Please design the lower half of a clamp collar that grips a 31.75 mm ground shaft by friction. Datum: shaft axis along y, z up, y = 0 at mid-width.

The upper half is a half ring of 52.39 mm outside diameter between y = -6.35 and +6.35, with 0.8 mm edge chamfers. Its split face is at z = +0.8. The gap between the halves must be 1.6 mm, shared equally about the axis. On its work face, y = -6.35, it has a marking groove of 38.8 mm mean diameter, 0.87 wide and 0.14 deep; the marking must run on round the collar.

Two 1/4-28 UNF screws come down through 6.75 mm drilled holes at x = ±21.03, y = 0. Their tips reach z = -9.5, with a 0.6 mm chamfer. Each pulls up with 15.1 kN. This half also takes 3.2 kN along the shaft.

Use is indoors, with light oil, at -20 to 120 °C. We need 1,500 a year.

The screws have to find their thread in this half, so it is a plain thick half ring with two tapped holes. It is turned from free-cutting 11SMnPb30 bar, ordered to 415 MPa yield; 1,500 a year won't pay for dies.

The split face lies at z = -0.8, which gives the 1.6 mm gap. From there to the screw's chamfer, 8.1 mm of full thread is engaged. Its shear area is about π × 6.35 × 8.1 × 0.75 = 121 mm², which at 240 MPa yields near 29 kN, about twice the pull.

The holes run right through, so chips fall out and the tap needs no blind bottom. They begin to break out of the rim at z = -10.0, just past the screw tips. The outer wall is only about 0.2 mm at the tip, which I accept because the first threads carry most of the load.

The 6.75 mm drill's 140° point leaves a shallow lead-in. Rim, chamfers and groove continue those of the upper half.

The model, in FreeCAD:

```python
"""Tapped half."""

import math

import FreeCAD as App
import Part
from FreeCAD import Vector

IN = 25.4
BORE = (1 + 1 / 4) * IN  # for 1 1/4 in ground shafting
OUTSIDE = (2 + 1 / 16) * IN
WIDTH = 1 / 2 * IN
RADIUS = OUTSIDE / 2
WALL = (OUTSIDE - BORE) / 2
MID_WALL = RADIUS - WALL / 2
CHAMFER = 0.8  # rim and bore, on both faces
GAP = 1.6  # saw cut; it stays open on the shaft
GROOVE_D = 38.8  # marks the work face, which is turned in one chucking with the bore
GROOVE_R = 0.75  # round-bottomed, as a full-radius lathe tool leaves it
GROOVE_DEPTH = 0.14
THREAD = 1 / 4 * IN
SCREW_X = (-MID_WALL, MID_WALL)
CLEARANCE = 17 / 64 * IN  # ASME B18.2.8 close fit
DRILL_POINT = 140  # the clearance drill's point leaves a lead-in on the tapped holes


def half_ring(side):
    """The turned ring above (1) or below (-1) the saw cut."""
    x0, x1 = BORE / 2, RADIUS
    y0, y1 = -WIDTH / 2, WIDTH / 2
    section = Part.Face(Part.makePolygon([
        Vector(x0 + CHAMFER, y0, 0),
        Vector(x1 - CHAMFER, y0, 0),
        Vector(x1, y0 + CHAMFER, 0),
        Vector(x1, y1 - CHAMFER, 0),
        Vector(x1 - CHAMFER, y1, 0),
        Vector(x0 + CHAMFER, y1, 0),
        Vector(x0, y1 - CHAMFER, 0),
        Vector(x0, y0 + CHAMFER, 0),
        Vector(x0 + CHAMFER, y0, 0),
    ]))
    center = Vector(GROOVE_D / 2, -WIDTH / 2 + GROOVE_DEPTH - GROOVE_R, 0)  # the back face is plain
    groove = Part.Face(Part.Wire(Part.makeCircle(GROOVE_R, center)))
    section = section.cut(groove).Faces[0]
    ring = section.revolve(Vector(0, 0, 0), Vector(0, 1, 0), 360)
    keep = Part.makeBox(
        2 * OUTSIDE, 2 * WIDTH, OUTSIDE,
        Vector(-OUTSIDE, -WIDTH, side * (GAP / 2 + RADIUS) - RADIUS),
    )
    return ring.common(keep)


half = half_ring(-1)
# 1/4-28 UNF-2B to ASME B1.1, through to the rim
down = Vector(0, 0, -1)
point_height = CLEARANCE / 2 / math.tan(math.radians(DRILL_POINT / 2))
for x in SCREW_X:
    top = Vector(x, 0, -GAP / 2)
    half = half.cut(Part.makeCylinder(THREAD / 2, OUTSIDE, top, down))
    half = half.cut(Part.makeCone(CLEARANCE / 2, 0, point_height, top, down))

result = half
Part.show(result)
```
